Closes the tail end of a dry pod on an underwater vehicle and gives access to the motors inside. Stations run aft from the shoulder that its mouth meets.

- Pod tube: 90 across. Its spigot is 81.88 across and 18.5 long, 83.44 over the first 9.7 mm.
- The spigot carries an O-ring of 2 mm cord at 13.5 to 16.2, in a groove with root diameter 78.9.
- It has twelve M3 radial threads at 7 mm, every 30°.
- Two motors reach to 17.5 mm, up to 31 mm from the axis.
- A zinc anode, 22 across and 8 thick, must be fixed on the axis at the tail by an M5 x 16 screw, in metal contact.
- Water must leave the tail without a blunt end.
- 3.0 MPa seawater outside, air inside.

Quantity: 20 a year.

The sea pushes this cap onto its shoulder, so its screws only keep it there. I turn it from 6061-T6 bar and hard anodise it, the seal bore included. The anode's thread has to be plugged meanwhile, or the coat would insulate it.

The socket has a bore of 82, which squeezes the cord by 22%. Its first 10.5 mm are widened to 83.6, so the O-ring passes the screw holes without touching an edge. The bore ends at 19.4 mm, 0.9 behind the spigot, and the room beyond it clears the motors by 10 at the taper and by 29 straight behind them. Twelve countersunk holes round the rim keep the heads flush.

From 23 mm the outside tapers to a flat of 24, just wider than the anode, at 114 mm. The room ends at 99 mm, so the tip is 15 mm thick, enough for a blind M5 thread whose drilling stops 3.5 mm short of the dry side.

The taper falls 33 mm in radius over 91 mm, which is 20° to the axis, about the steepest that the water still follows. A cap of only 36 mm would fall as much over 13 mm, at 68°, and the flow would break away at its front edge, as from a blunt end. The room follows the taper with a wall of 5 mm; a solid tail would add 0.5 kg.

Against a 36 mm cap, this one displaces 0.23 kg more seawater and weighs 0.10 kg more, so it lifts the stern by about 0.13 kg. I ask the vehicle's designer to trim that out, and to allow for 78 mm more length.

A 36 mm cap would also keep only 3.3 mm of wall at the edge of its floor, with bending at that corner as its weak point. The long, hollow tail has no floor there. Its 5 mm wall is pressed together round the axis with 3.0 x 45 / (5 x cos 20°), about 29 MPa, and the 4 mm round the end of the spigot with 3.0 x 45 / 4, about 34 MPa. 6061-T6 yields at about 240 MPa, but bending where the taper begins comes on top, so the cap still has to be proven in a pressure test.

CAD program (CadQuery, mm):

```python
"""Pod cone. The dark cap, with its ring of screws; z = 0 is its mouth, and the brief's stations run from there toward -Z. It carries the pod's anode"""

import cadquery as cq

PITCH = {2: 0.4, 3: 0.5, 4: 0.7, 5: 0.8, 6: 1, 8: 1.25, 10: 1.5}
CLEAR = {2: 2.4, 3: 3.4, 4: 4.5, 5: 5.5, 6: 6.6, 8: 9}
POD_R = 45
POD_BORE_R = 41
POD_MOUTH_R, POD_MOUTH, POD_RAMP = 41.8, 10.5, 2.2  # the screw holes lie in a mouth that clears the O-ring
POD_SCREW_IN = 7
RIM_SCREW_ANGLES = range(0, 360, 30)
CONE_RIM = 23
CONE_BORE, CONE_ROOM_R = 19.4, 12.1  # from the bore's end to its own, the room follows the taper with a wall of 5
CONE_ROOM, CONE, CONE_TIP_R, CONE_THREAD = 99, 114, 12, 9.5


def turned(*points):
    """A solid turned about Z from (radius, z) points."""
    return cq.Workplane("XZ").polyline(points).close().revolve(360, (0, 0, 0), (0, 1, 0))


def core_depth(size, thread):
    return thread + 2.5 * PITCH[size]


def countersunk(size, depth):
    """For ISO 10642 heads."""
    r, head_r = CLEAR[size] / 2, 1.12 * size
    return turned((0, -depth), (r, -depth), (r, r - head_r), (head_r + 0.3, 0.3), (0, 0.3))


def pod_socket(end):
    """Points of the socket for the pod tube's spigot, from the end of its bore to its mouth at z = 0."""
    return (POD_BORE_R, end), (POD_BORE_R, -POD_MOUTH - POD_RAMP), (POD_MOUTH_R, -POD_MOUTH), (POD_MOUTH_R, -0.5), (POD_MOUTH_R + 0.3, 0)


part = turned((0, -CONE_ROOM), (CONE_ROOM_R, -CONE_ROOM), *pod_socket(-CONE_BORE), (POD_R, 0), (POD_R, -CONE_RIM), (CONE_TIP_R, -CONE), (0, -CONE))
part = part.faces("<Z").workplane().cboreHole(5 - PITCH[5], 5, CONE_THREAD, core_depth(5, CONE_THREAD))

screw = countersunk(3, 5).rotate((0, 0, 0), (0, 1, 0), 90).translate((POD_R, 0, -POD_SCREW_IN))
for angle in RIM_SCREW_ANGLES:
    part = part.cut(screw.rotate((0, 0, 0), (0, 0, 1), angle))

result = part
```
